- Closes an actuator's spur gear box and carries one end of its idler shaft.
- Positions (y, z) are from the centre of the actuator's base.
- Joint: a flat face with a gasket, y -149 to -3 and z 7 to 115, with its corners cut back.
- M4 threads at (-139, 104.5), (-139, 17.5), (-53, 12.3), (-8.4, 55), (-9.2, 97.6), (-68, 108.2).
- Dowels Ø4 at (-116, 109.7) and (-31, 32.5), 5 mm proud of the gasket.
- Idler shaft at (-63.1, 58.0): its end reaches 2.7 mm past the joint, in a bush Ø8 with a flange Ø12 x 1. Load about 100 N.
- Outdoors, IP67; it comes off for service.
- Quantity: 3,000 a year.

The cover is a seal first and a bearing bracket second. Die-cast A380 gives the odd outline, the hollow and the bearing boss in one shot; only the joint face and the holes are machined.

- The rim is 7.5 mm thick, to press evenly on the gasket between six screws.
- Inside the screws the cover rises to 13.5 mm and is hollowed to a 3 mm skin. The step stiffens it without a thick, slow-cooling slab.
- A boss from the skin back to the joint face holds the idler's bush in an 8 mm bore. The bore is blind, so no leak path opens there.
- The gears' mesh depends on that bore, and screws in 4.5 mm holes would let it wander. Two 4.05 mm holes on the dowels, 115 mm apart, place it each time the cover goes back.

The model, in CadQuery:

```python
"""Side cover. Here x and y are the actuator's y and z; z = 0 is the joint face on the gasket, and +z points out of the gear box."""

from math import acos, atan2, cos, degrees, dist, radians, sin
import cadquery as cq

STOCK = 0.5


def polar(r, angle, centre=(0, 0)):
    return centre[0] + r * cos(radians(angle)), centre[1] + r * sin(radians(angle))


MOTOR_AT = (-95, 61)
BOX_TOP = 115
SIDE_RIM = 7.5
SIDE_H = 13.5
SIDE_SCREWS = [(-139, 104.5), (-139, 17.5), (-53, 12.3), (-8.4, 55), (-9.2, 97.6), (-68, 108.2)]
SIDE_DOWELS = [(-116, 109.7), (-31, 32.5)]
SPUR_M = 0.8
PINION_N = 17
SPUR_N = 63
WORM_AT = (-36, 75)
SPUR_CENTRES = SPUR_M * (PINION_N + SPUR_N) / 2
DOWEL_SLIP = 4.05


def bearing_of(a, b):
    return degrees(atan2(b[1] - a[1], b[0] - a[0]))


IDLER_AT = polar(SPUR_CENTRES, bearing_of(MOTOR_AT, WORM_AT) - degrees(acos(dist(MOTOR_AT, WORM_AT) / 2 / SPUR_CENTRES)), MOTOR_AT)

# The spur gear box, seen along the actuator's x: (u, v, corner radius)
BOX_CORNERS = [
    (-149, 20, 2), (-136, 7, 2), (-50, 7, 4), (-3, 52, 4), (-4, 101, 4),
    (-20, 109, 4), (-84, BOX_TOP, 4), (-136, BOX_TOP, 2), (-149, 102, 2),
]


def box_outline():
    """The spur gear box, seen along the actuator's x."""
    points = [(u, v) for u, v, _ in BOX_CORNERS]
    sketch = cq.Sketch().polygon(points + points[:1])
    for u, v, r in BOX_CORNERS:
        sketch = sketch.reset().vertices(cq.selectors.NearestToPointSelector((u, v, 0))).fillet(r)
    return sketch.reset()


def box_opening(wall, lobe, lobes):
    """The box inside its wall, clear of a round lobe at each screw."""
    # the wall is thicker than the corner radii, so the inner corners start sharp
    inner = cq.Workplane("XY").polyline([(u, v) for u, v, _ in BOX_CORNERS]).close().offset2D(-wall).val()
    return (
        cq.Sketch()
        .face(inner)
        .push(lobes)
        .circle(lobe, mode="s")
        .reset()
        .clean()
        .vertices()
        .fillet(1)
        .reset()
    )


def turn(profile, at):
    """Revolves (radius, height) points about the vertical axis through the point."""
    return cq.Workplane("XZ", origin=(*at, 0)).polyline(profile).close().revolve(360, (0, 0, 0), (0, 1, 0))


def side_cover_casting():
    joint = cq.Workplane("XY", origin=(0, 0, -STOCK))
    rim = joint.placeSketch(box_outline()).extrude(SIDE_RIM + STOCK, taper=2)
    crown = (
        cq.Workplane("XY", origin=(0, 0, SIDE_RIM))
        .placeSketch(box_opening(4.5, 5.5, SIDE_SCREWS))
        .extrude(SIDE_H - SIDE_RIM, taper=3)
        .faces(">Z")
        .edges()
        .fillet(0.6)
    )
    cavity = (
        cq.Workplane("XY", origin=(0, 0, -STOCK))
        .placeSketch(box_opening(9, 9, SIDE_SCREWS))
        .extrude(SIDE_H - 3 + STOCK, taper=3)
        .faces(">Z")
        .edges()
        .fillet(0.4)
    )
    post = turn([(0, -STOCK), (7, -STOCK), (7.6, SIDE_H - 2), (0, SIDE_H - 2)], IDLER_AT)
    core = turn([(0, -1), (3.5, -1), (3.2, 7.5), (0, 7.5)], IDLER_AT)
    return rim.union(crown).cut(cavity).union(post).cut(core)


# machining stock below the joint face
stock = cq.Workplane("XY", origin=(0, 0, -10)).box(400, 400, 10, centered=(True, True, False))

cover = (
    side_cover_casting()
    .cut(stock)
    .copyWorkplane(cq.Workplane("XY"))
    .pushPoints(SIDE_SCREWS)
    .circle(4.5 / 2)
    .cutBlind(SIDE_H)
    .pushPoints(SIDE_DOWELS)
    .circle(DOWEL_SLIP / 2)
    .cutBlind(6)
    .pushPoints([IDLER_AT])
    .circle(8 / 2)
    .cutBlind(8)
)

result = cover
```
